Two of these carry a cross shaft on which a robot's wheel rockers swing. Datum: the floor plate's top face and a 5 mm dowel that stands 4 mm out of it.

- Shaft: 20 mm h6, hardened, level, running across the robot, its axis 18 mm above the plate and straight over the dowel. It must not turn or slide.
- The plate has an M6 nut on each side of the dowel, 22 mm away, at right angles to the shaft.
- Along the shaft there is room from 9 mm inboard of the dowel to 7.75 mm outboard, where a bush's flange turns.
- Load on each: the robot's body hangs on the shaft, which presses the bracket up, away from the plate, with 860 N, up to 2.6 kN over a floor joint, and 200 N fore and aft.
- The plate is folded and welded, so the two seats are not exactly in line.
- Dry indoor use. 300 a year.

The difficulty is two bores that must line up on a plate that is not perfect. Each bracket has a single dowel hole, so it can turn on the dowel until it suits the shaft, and is then screwed down. The 6.6 mm screw holes allow about 0.8 degrees each way.

A block sawn from bright S235 flat bar needs only drilling, reaming and tapping in a jig. It is 15 mm thick, which leaves 0.25 mm to the turning flange, 60 mm long and 35 mm high.

The bore is 20.03 mm, so the shaft slides in by hand. There is 7 mm of steel above the bore, tapped M6 for a set screw that holds the shaft down on the bore's floor. Over a joint the shaft therefore presses up on that screw, not on the bore's roof. With half of the pitch cylinder as steel, the thread sees 2,600 / (π x 5.35 x 7 / 2) = 44 MPa of shear, which is little for S235. Beside the screw's hole 9 mm of the width is left. Taken as a beam that only rests on both sides of the bore, the roof sees 2,600 x 20 / 4 / (9 x 7² / 6) = 177 MPa, under the 235 MPa at which S235 yields. The two M6 screws hold the bracket down against 1,300 N each, which is little for them. The dowel hole is 6 mm deep and stops 2 mm under the bore. A 0.5 mm chamfer on the bore's inner side leads the shaft in.

The part in CadQuery (millimetres):

```python
"""Pivot bracket. It is slid onto the shaft on the bench, and turns on its one dowel to suit the shaft before it is screwed to the floor plate; a set screw then holds the shaft."""

import cadquery as cq

PIVOT = (130, 58)
PIVOT_D = 20
PIVOT_BRACKET = (60, 15, 35)
PIVOT_SCREWS = (-22, 22)
PIVOT_DOWEL = (5.03, 6)
BASE_T = 4
BELLY_Z = 36
BELLY_TOP = BELLY_Z + BASE_T
CLEAR = {3: 3.4, 4: 4.5, 5: 5.5, 6: 6.6, 8: 9}  # ISO 273 medium

PIVOT_HIGH = PIVOT[1] - BELLY_TOP
PIVOT_BORE = PIVOT_D + 0.03

length, thick, high = PIVOT_BRACKET
bracket = (
    cq.Workplane("XY")
    .box(length, thick, high, centered=(True, True, False))
    .faces("<Y")
    .workplane(origin=(0, 0, PIVOT_HIGH))
    .hole(PIVOT_BORE)
    .faces("<Y")
    .edges("%CIRCLE")
    .chamfer(0.5)  # on the inner side
    .faces("<Z")
    .workplane(origin=(0, 0, 0))
    .pushPoints([(x, 0) for x in PIVOT_SCREWS])
    .hole(CLEAR[6])
    .faces("<Z")
    .workplane(origin=(0, 0, 0))
    .hole(*PIVOT_DOWEL)
    .faces(">Z")
    .workplane(origin=(0, 0, 0))
    .hole(6, high - PIVOT_HIGH)
)

result = bracket
```
